- Sets the rest height of a pipette's plunger. The dial screws a brass spindle through this nut, which slides in the handle but must not turn.
- Datum: the handle's stop shoulder, facing down. A return spring lifts the nut against it with 5.3 N at 100 µl and 7.6 N at 10 µl. The hole through the shoulder is 10.6 mm, and a sleeve above it narrows to 10.4 mm.
- Two opposite keys in the 16.9 mm bore below stand 6.7 mm from the axis. They are 2.5 mm wide at the shoulder and 2.0 mm wide 25 mm below.
- Spindle thread: 8 mm, pitch 1.25 mm. At the 100 µl setting its 10 mm collar faces up 10.125 mm below the datum, and the knob's end faces down 18.375 mm above it.
- Nine turns lead from 100 down to 10 µl. The nut must stop the dial half a turn beyond each.
- Slides 15.5 mm. The thumb's push bypasses it. Dial torque is about 34 N mm.
- Dry, indoors; 20,000 a year.

Away from the dial's end stops, the thread carries little more than the spring's 5.3 to 7.6 N, since the thumb pushes the spindle directly. A moulded acetal thread is enough for that, and it slides well on brass and on the keys. The thread is formed on a core that unscrews.

The dial's end stops fix the length. Collar and knob stand 28.5 mm apart, and ten turns take 12.5 mm of that, which leaves 16 mm of nut. Of this, 10.125 − 0.625 = 9.5 mm lies below the shoulder and 6.5 mm above it.

The lower part is 15.6 mm across at its top, so it bears on the shoulder all round the hole. The upper part is a neck of 9.9 to 10.1 mm, which passes through the hole and meets the knob. It leaves about 1 mm of wall outside the thread.

Two slots run on the keys. They narrow from 2.76 mm at the foot to 2.56 mm at the top, so at rest, where the volume is set, only 0.03 mm of play is left on each side of a key.

The model, in build123d:

```python
"""Volume nut, drawn upward from its foot at z = 0; at rest the handle's stop shoulder is at z = NUT_H."""

import math
from build123d import *

DRAFT = 0.6
SLOPE = math.tan(math.radians(DRAFT))
THREAD_D = 8
KEY_R = 6.7
KEY_W = 2.6
NUT_H = 9.5
NUT_NECK = 6.5


def outline(points, plane=Plane.XY):
    clockwise = sum((b[0] - a[0]) * (b[1] + a[1]) for a, b in zip(points, [*points[1:], points[0]])) > 0
    with BuildSketch(plane) as sketch:
        Polygon(*(points[::-1] if clockwise else points), align=None)
    return sketch.sketch


def turned(points, mode=Mode.ADD):
    """Revolves (radius, z) about z."""
    return revolve(outline(points, Plane.XZ), Axis.Z, mode=mode)


def drafted(plane, points, deep, taper=DRAFT, both=False, mode=Mode.ADD):
    """Extrudes an outline from a plane, with draft; both: to each side of a parting."""
    with BuildPart() as prism:
        extrude(outline(points), deep, taper=taper)
        if both:
            mirror(about=Plane.XY)
    return add(plane.location * prism.part, mode=mode)


def block(plane, u0, u1, high, deep, v=0, **words):
    """A rectangular pad or pocket from u0 to u1."""
    drafted(plane, [(u0, v - high / 2), (u1, v - high / 2), (u1, v + high / 2), (u0, v + high / 2)], deep, **words)


def pad(plane, u, v, wide, high, deep, **words):
    """The same, about its middle."""
    block(plane, u - wide / 2, u + wide / 2, high, deep, v, **words)


CUT = Mode.SUBTRACT

with BuildPart() as nut:
    turned([(THREAD_D / 2, 0), (7.7, 0), (7.7 + NUT_H * SLOPE, NUT_H), (5.05, NUT_H), (4.95, NUT_H + NUT_NECK), (THREAD_D / 2, NUT_H + NUT_NECK)])
    for side in (1, -1):
        pad(Plane.XY, side * (KEY_R + 1.25), 0, 3, KEY_W + 0.16, NUT_H, mode=CUT)

result = nut.part
```
